800 a year of this plate are needed. It supports the free tip of an 8 mm lead screw at the end of a small slide. Dimensions are from the screw's axis and the plate's outer face.

The tip runs in a flanged ball bearing, 8 x 12 x 3.5, with a flange 13.6 across and 0.8 thick on the carriage side. The inner ring turns with the screw. The motor takes all thrust, and temperature moves the tip by about 0.04 along the axis.

The plate stands on a step 30 wide and 7 long, 22.5 below the axis, held by two M3 screws from below at 10 each side and 4 in, entering by 5.2. A 3 mm dowel stands 1.8 high on the centreline, 3.5 in. The plate is slid on over the tip from outside, and the screw must centre it sideways within 0.15 each way.

Tools pass 9.5 above the axis. The carriage's flat end, open only 10.2 round the screw, may run against this plate with 56 N.

The bearing has to guide the tip but leave it free lengthwise. Its 12 mm seat is reamed right through, and the flange lies in a recess 13.8 across and 1.0 deep. Two M3 button screws, 18 apart, overlap the flange by 0.65. Between them and the recess floor the outer ring slides 0.1 each way, more than the 0.04 it needs. The same two heads meet the carriage first, so the bearing is never struck.

The plate is milled from 6061-T6, 7 thick, and anodised. Seat and foot are cut in one clamping, since their distance is the screw's height. The top is 9 above the axis, so a tool clears it by 0.5, and about 2 of metal remains over the recess.

The dowel slot in the foot is 3.3 wide and 2 deep. It opens with a flared mouth at the inner face, because the plate meets its dowel while sliding on.

The part in build123d (millimetres):

```python
"""Bearing plate."""

import math
from build123d import *

WIDTH = 30
BODY_HEIGHT = 38  # underside of the slide's base to tool face
AXIS_HEIGHT = 28.5  # underside of the slide's base to lead screw
EDGE = 0.3  # edge break and lead-in
M3 = 3
M3_PITCH = 0.5
M3_CORE = 2.5
THREAD_SPARE = 0.5  # full thread beyond a screw's tip
TAP_LEAD = 2.5 * M3_PITCH  # a tap of form C goes this much deeper than the full thread
RUN_OUT = 0.8  # a blind hole is drilled this much deeper than it is tapped
DRILL_POINT = 140
SHORT_SCREW = 8
STEP = 6
ROW_SPAN = 20  # between the two screws in the foot
FOOT_SCREW_FROM_END, FOOT_SINK_DEEP = 4, 3.2  # the plate's screws from below
DOWEL = 3
PLATE, PLATE_CORNER = 7, 1.5
BEARING_PLATE_HEIGHT = BODY_HEIGHT - 0.5  # a tool that overhangs the carriage passes over it
PLATE_FOOT = STEP - AXIS_HEIGHT  # from the screw's axis
PLATE_FLOAT = 0.15  # each way across the base, so that the lead screw centres the plate
SLOT_WIDTH, SLOT_DEEP, SLOT_REACH = DOWEL + 2 * PLATE_FLOAT, 2, PLATE / 2 + 0.3  # takes the dowel
TIP_OUTER = 12
TIP_FLANGE = 13.6
TIP_FLANGE_WIDE = 0.8
TIP_FLOAT = 0.1  # the outer ring slides so far each way, between its recess and two screw heads
TIP_RECESS, TIP_RECESS_DEEP = TIP_FLANGE + 0.2, TIP_FLANGE_WIDE + 2 * TIP_FLOAT
TIP_SCREW_SPAN = 18
FOOT_THREAD = SHORT_SCREW - (STEP - FOOT_SINK_DEEP) + THREAD_SPARE  # lengths of full thread in the blind holes


def pair(span):
    return (-span / 2, span / 2)


def point_of(drill):
    return drill / 2 / math.tan(math.radians(DRILL_POINT / 2))


def blind_m3(thread):
    """The room of a blind M3 hole, from z = 0 down: countersink, full thread, the tap's lead, run-out and the drill's point."""
    tapped = thread + TAP_LEAD
    drilled = tapped + RUN_OUT
    with BuildPart(mode=Mode.PRIVATE) as hole:
        with BuildSketch(Plane.XZ):
            Polygon((0, 0), (0, -drilled - point_of(M3_CORE)), (M3_CORE / 2, -drilled), (M3_CORE / 2, -tapped),
                    (M3 / 2, -tapped), (M3 / 2, -EDGE), (M3 / 2 + EDGE, 0), align=None)
        revolve(axis=Axis.Z)
    return hole.part


def facing(at, normal):
    return Location(Plane(origin=at, z_dir=normal))


def end_plate(height):
    """The plate before its bearing seat and the bearing screws' holes: the screw's axis is z, the outer face lies on z = 0, the foot is at -y."""
    with BuildPart(mode=Mode.PRIVATE) as plate:
        with BuildSketch() as outline:
            with Locations((0, PLATE_FOOT)):
                Rectangle(WIDTH, height - STEP, align=(Align.CENTER, Align.MIN))
            fillet(outline.vertices().group_by(Axis.Y)[-1], PLATE_CORNER)
        extrude(amount=PLATE)
        rims = plate.edges().group_by(Axis.Z)
        chamfer([e for e in rims[0] + rims[-1] if e.center().Y > PLATE_FOOT + EDGE], EDGE)
        with BuildSketch(Plane.XZ.offset(-PLATE_FOOT)):  # dowel slot with a flared mouth
            with Locations((0, PLATE)):
                SlotCenterToCenter(2 * SLOT_REACH, SLOT_WIDTH, rotation=90)
                RegularPolygon(SLOT_WIDTH / 2 + EDGE, 4)
        extrude(amount=-SLOT_DEEP, mode=Mode.SUBTRACT)
        with Locations(*[facing((x, PLATE_FOOT, FOOT_SCREW_FROM_END), (0, -1, 0)) for x in pair(ROW_SPAN)]):
            add(blind_m3(FOOT_THREAD), mode=Mode.SUBTRACT)
    return plate.part


with BuildPart() as plate:
    add(end_plate(BEARING_PLATE_HEIGHT))
    with Locations((0, 0, PLATE)):  # H7 seat and flange recess for bearing MF128ZZ
        CounterBoreHole(TIP_OUTER / 2, TIP_RECESS / 2, TIP_RECESS_DEEP)
    with Locations(*[facing((x, 0, 0), (0, 0, -1)) for x in pair(TIP_SCREW_SPAN)]):
        CounterSinkHole(M3 / 2, M3 / 2 + EDGE, counter_sink_angle=90)
    mouths = [e for e in plate.edges().filter_by(GeomType.CIRCLE) if abs(e.radius - TIP_OUTER / 2) < 0.01]
    chamfer(mouths, EDGE)

result = plate.part
```
